The regrind bin under our granulator slides in on two rails, and this part closes its front end and stops it. Quantity: 300 a year. Heights count from the rails' top, widths from the middle.

The rails' inner edges are at ±150 mm. The chamber's end plate, which the bin must stop against, begins 3 mm up with a 3 mm bevel. A switch on it begins 17 mm up.

The bin's trough is 1.5 mm stainless sheet. Outside, its sole is at −173 and reaches to ±25 mm. From there it slopes out to ±148.5 mm at −53, then stands upright. A 38 mm suction tube passes through at −148, held in a socket of 38.3 mm bore that is welded to the outer face. A handle has M5 threads at ±90 mm, at −58, and is pulled with an estimated 40 N. A key bracket also sits on the outer face.

Clean regrind touches the part, so nothing may flake off it.

Bare stainless steel 304 has no paint to flake into the regrind. At 1.5 mm it matches the trough, so both edges melt evenly in the seam. The front is one flat laser-cut sheet.

It rises 13 mm above the rails. Less the 3 mm gap, the 3 mm bevel and at most 0.5 mm for the brushed edge, a strip of at least 6.5 mm meets the end plate and stops the bin, so no separate stop is needed. The switch above stays clear by 4 mm. The width is 297 mm, which leaves 1.5 mm to each rail.

Below, the sheet stands about 6 mm proud of the trough's slopes and 4 mm below its sole. This ledge gives the outside seam a land. The six corners are rounded to 3 mm, since the bin is carried by hand. Straight from the laser, the edges could slice a hand and shed burrs into the regrind, so they are deburred and brushed on both faces to a break of 0.2 to 0.5 mm before the sheet is welded in.

The tube's hole is 38.6 mm, so it doesn't touch the tube when that is centred. Two 5.5 mm holes take the handle's screws.

The part in OpenSCAD (millimetres):

```openscad
// Bin front. It passes between the rails, and stops on the end plate.
// Heights count from the floor here: the rails' top is at BIN_Z = 283. x = 0 is the inner face, which meets the end plate.
// The cut edges are drawn square: deburr and brush them on both faces to a break of 0.2 to 0.5 before welding.

$fn = 96;

AXIS_Z = 435;
WALL_H = 149;
SHEET = 1.5;
BIN_Z = AXIS_Z - WALL_H - 3;
BIN_SECTION = [[25, 110], [148.5, 230], [148.5, BIN_Z], [168, BIN_Z]];  // the rails guide its upright walls
TUBE_D = 38;
TUBE_Z = 135;
TUBE_PLAY = 0.3;
HANDLE_L = 180;
BIN_HANDLE_Z = 225;
CLEAR_5 = 5.5;
SIDES = [-1, 1];

function both_halves(half) =
    concat([for (i = [len(half) - 1 : -1 : 0]) [-half[i][0], half[i][1]]], half);

// A polygon with its outer corners rounded.
module outline(points, radius) {
    offset(r = radius) offset(delta = -radius) polygon(points);
}

sole = BIN_SECTION[0][0];
low = BIN_SECTION[0][1];
half = BIN_SECTION[1][0];
knee = BIN_SECTION[1][1];

module front() {
    translate([-SHEET, 0, 0])
        rotate([90, 0, 90])
            linear_extrude(SHEET)
                difference() {
                    outline(both_halves([[sole + 5, low - 4], [half, knee - 8], [half, BIN_Z + 13]]), 3);
                    translate([0, TUBE_Z]) circle(d = TUBE_D + 2 * TUBE_PLAY);
                    for (s = SIDES)
                        translate([s * HANDLE_L / 2, BIN_HANDLE_Z]) circle(d = CLEAR_5);
                }
}

front();
```
